Inside a robot's forearm, a 14 mm cable bundle leaves a fixed tube on the forearm's roll axis. It must be tied down just beyond the tube's mouth, exactly on that axis, so that rolling by 160° either way only twists it. The one place to fix anything is a ledge 37 mm from the axis. The ledge is 9.5 mm wide, from 12 to 21.5 mm to one side of the axis, and runs from 13.5 to 53.5 mm beyond the mouth. A hatch closes 4 mm above the ledge. A 40 mm square motor stands across the axis from 31.5 mm onward. The part goes in through a 40 × 33.5 mm window beside the ledge. The cables may tug with 20 N in any direction. Fifty a year.

The ledge and the tie point lie in planes at right angles, so one fold joins them. I laser-cut 2 mm galvanised sheet and bend it to an angle. Zinc-coated sheet needs no painting.

The tongue's face lies 7 mm off the axis, so a 14 mm bundle tied to it is centred. The tongue is as wide as the bundle and starts 1 mm beyond the tube's mouth. A 4.8 mm tie fits there about 2 mm clear of the mouth. Its corners are rounded 2 mm.

The arm to the foot narrows to 12 mm and passes 2.5 mm in front of the motor. It widens to 20 mm only beyond the motor's side. A 20 N tug square to the sheet gives 20 × 23 / 8 = 57 MPa of bending at the end of the narrow part. The tie sits 18.5 mm to the side of that part's middle, so the tug also twists it: 20 × 18.5 / (0.3 × 12 × 2²) = 26 MPa of shear. Together that is √(57² + 3 × 26²) = 73 MPa; 1 mm sheet would see about four times that.

The foot takes two M3 screws 10 mm apart. It leaves 2 mm under the hatch, enough for low button heads.

The part in build123d (millimetres):

```python
"""Forearm anchor. Its tongue holds the harness on the forearm's roll axis, clear of the tube's mouth.

x runs along that axis, and the tube's mouth is at x = 146. The ledge is at y = 37, on the -z side of the axis.
"""

from typing import NamedTuple
from build123d import *

bundle_d = 14
anchor_t = 2
hatch_x = 179.5
hatch_recess = (40, 43)
hatch_ledge_y = 37
fore_anchor_xs = (147, 163, 175, 183)
fore_anchor_screws = ((168, -16.5), (178, -16.5))


class Servo(NamedTuple):
    watts: int
    torque: float
    frame: float
    corner_d: float
    flange_t: float
    pilot_d: float
    pcd: float
    screw: int
    shaft_d: float
    shaft_len: float
    key: float
    stator: float
    brake: float
    encoder: float
    rpm: int = 3000


servo50 = Servo(50, 0.16, 40, 54, 5, 30, 46, 4, 8, 14, 3, 37, 27, 18)
CLEAR = {3: 3.4, 4: 4.5, 5: 5.5, 6: 6.6, 8: 9}
ALONG = Plane.YZ  # z of this plane runs along a link
BASE = (Align.CENTER, Align.CENTER, Align.MIN)
CUT, KEEP = Mode.SUBTRACT, Mode.INTERSECT
CENTRE = [(0, 0)]


def places(at, z, on=Plane.XY):
    return Locations(*[on.location * Pos(x, y, z) for x, y in at])


def boss(d, z0, z1, at=CENTRE, on=Plane.XY, mode=Mode.ADD):
    with places(at, min(z0, z1), on):
        Cylinder(d / 2, abs(z1 - z0), align=BASE, mode=mode)


def bore(d, z0, z1, at=CENTRE, on=Plane.XY):
    boss(d, z0, z1, at, on, CUT)


def prism(sketch, z0, z1, on=Plane.XY, mode=Mode.ADD):
    extrude(on.offset(z0) * sketch, z1 - z0, dir=on.z_dir, mode=mode)


def outline(points, r=0.0, only=None):
    """A polygon with its corners rounded: all of them, or those whose numbers are given."""
    with BuildSketch() as s:
        Polygon(*points, align=None)
        if r:
            chosen = [Vector(points[k]) for k in (only or range(len(points)))]
            fillet([v for v in s.vertices() if any((Vector(v) - p).length < 1e-4 for p in chosen)], r)
    return s.sketch


def strip(line, t, r):
    """Section of bent sheet: line is one face, the thickness lies to its left, r is the inside radius of the bends."""
    points = [Vector(p) for p in line]
    ways = [(b - a).normalized() for a, b in zip(points, points[1:])]
    lefts = [Vector(-w.Y, w.X) for w in ways]
    other = [p + (m + n) * (t / (1 + m.dot(n))) for p, m, n in zip(points, [lefts[0], *lefts], [*lefts, lefts[-1]])]
    with BuildSketch() as s:
        Polygon(*points, *other[::-1], align=None)
        for k in range(1, len(points) - 1):
            inside, outside = (other[k], points[k]) if ways[k - 1].cross(ways[k]).Z > 0 else (points[k], other[k])
            for corner, radius in ((inside, r), (outside, r + t)):
                fillet(s.vertices().sort_by_distance(corner)[0], radius)
    return s.sketch


HATCH = Plane((hatch_x, 0, 0), x_dir=(-1, 0, 0), z_dir=(0, 1, 0))  # z is the forearm's y, and y its z
fore_anchor_points = [(hatch_x - x, z) for x, z in fore_anchor_screws]
fore_anchor_line = [(hatch_ledge_y + anchor_t, 1 - hatch_recess[1] / 2), (hatch_ledge_y + anchor_t, -bundle_d / 2), (-bundle_d / 2, -bundle_d / 2)]

r, top, (tip, back, front, foot), clear = bundle_d / 2, hatch_ledge_y + anchor_t, fore_anchor_xs, servo50.frame / 2 + 3
with BuildPart() as part:
    prism(strip(fore_anchor_line, anchor_t, anchor_t), tip, foot, ALONG)
    prism(outline([
        (tip, -r), (front, -r), (front, clear), (foot, clear + foot - front), (foot, top), (back, top), (back, r), (tip, r),
    ], 2, (0, 1, 6, 7)), -hatch_recess[1], 0, mode=KEEP)
    bore(CLEAR[3], hatch_ledge_y, top, fore_anchor_points, HATCH)

result = part.part
```
